A breaker's closing spring is guided by a telescopic strut, and this is its inner half: it hangs on a crank pin of 14 mm, turns about it at each charge, and passes on a push that rises from 940 to 2,310 N. Measured from that pin along the strut, the spring's end seat (bore 24 mm, 10 mm long) must rest at 30 mm, and the other half is a sleeve of 16 mm bore whose mouth stands at 132 mm and bore floor at 232 mm when relaxed, both 48 mm nearer when charged; a 4.2 mm hole through the sleeve at 152 mm, at right angles to the crank pin, takes a keeper pin for fitting the relaxed strut. The eye has 12.4 mm of width on the crank pin, the crank's 26 mm boss ends 5 mm beside it, and 1,500 are made a year.

The spring's force goes only from its seat to the crank pin, so just that end is heavy. It is 30 mm across, with a shoulder at 30 mm for the seat and a 24 mm neck that centres it.

The eye is milled to 12 mm thick, with a 16 mm hole for a lined bush. The bush then sees 2,310 N / (14 × 12 mm) = 14 MPa. The flats run 17 mm past the pin's axis, so the full round passes the crank's 13 mm boss radius with 4 mm to spare.

Beyond the neck a 15.94 mm rod only guides. It ends 178 mm from the pin: 46 mm stay in the sleeve when relaxed, and 6 mm remain before the bore's floor when charged. A cross hole at 152 mm lines up with the sleeve's for the keeper pin.

C45 bar is turned on the centre, and both cross holes are made in one jig.

The part in OpenSCAD (millimetres):

```openscad
// Strut rod. From the crank pin.

$fn = 96;

SIDES = [-1, 1];

function polar(centre, radius, angle) = centre + radius * [cos(angle), sin(angle)];
function heading(a, b) = atan2(b[1] - a[1], b[0] - a[0]);

BUSH_WALL = 1;
RUNNING_FIT = 0.06;
KEEPER_HOLE = 4.2;
CHARGE = [66, 360];
CLOSING_ANCHOR = [21, 116];
CRANK_R = 24;
CRANK_PIN_D = 14;
CRANK_ANGLE = heading(CLOSING_ANCHOR, CHARGE);
CRANK_PIN = polar(CHARGE, CRANK_R, CRANK_ANGLE);
CLOSING_SEAT = [5, 5];  // flange, spigot
STRUT_END_D = 30;
STRUT_NECK_D = 24;
STRUT_ROD_D = 16;
STRUT_EYE_T = 12;
STRUT_EYE_L = 17;
STRUT_ROD_SHOULDER = 30;
STRUT_ROD_L = 178;
STRUT_KEEPER = 120;
CLOSING_SPAN = norm(CRANK_PIN - CLOSING_ANCHOR);

eps = 0.01;

// A hole through the z axis.
module cross_hole(d, z, angle, reach = 40) {
    translate([0, 0, z])
        rotate([0, 90, angle])
            cylinder(d = d, h = 2 * reach, center = true);
}

// A round length of the rod, chamfered at both ends.
module rod_section(d, z0, z1, edge = 0.5) {
    rotate_extrude()
        polygon([
            [0, z0], [d / 2 - edge, z0], [d / 2, z0 + edge],
            [d / 2, z1 - edge], [d / 2 - edge, z1], [0, z1]
        ]);
}

r = STRUT_END_D / 2;

difference() {
    union() {
        rod_section(STRUT_END_D, -r, STRUT_ROD_SHOULDER);
        rod_section(STRUT_NECK_D - RUNNING_FIT, 0, STRUT_ROD_SHOULDER + CLOSING_SEAT[0] + CLOSING_SEAT[1]);
        rod_section(STRUT_ROD_D - RUNNING_FIT, 0, STRUT_ROD_L, 1);
    }
    for (s = SIDES)
        translate([s * (STRUT_EYE_T + r) / 2 - r / 2, -r - eps, -r - eps])
            cube([r, STRUT_END_D + 2 * eps, r + STRUT_EYE_L + eps]);
    cross_hole(CRANK_PIN_D + 2 * BUSH_WALL, 0, 0);
    cross_hole(KEEPER_HOLE, CLOSING_SPAN - STRUT_KEEPER, 90);
}
```
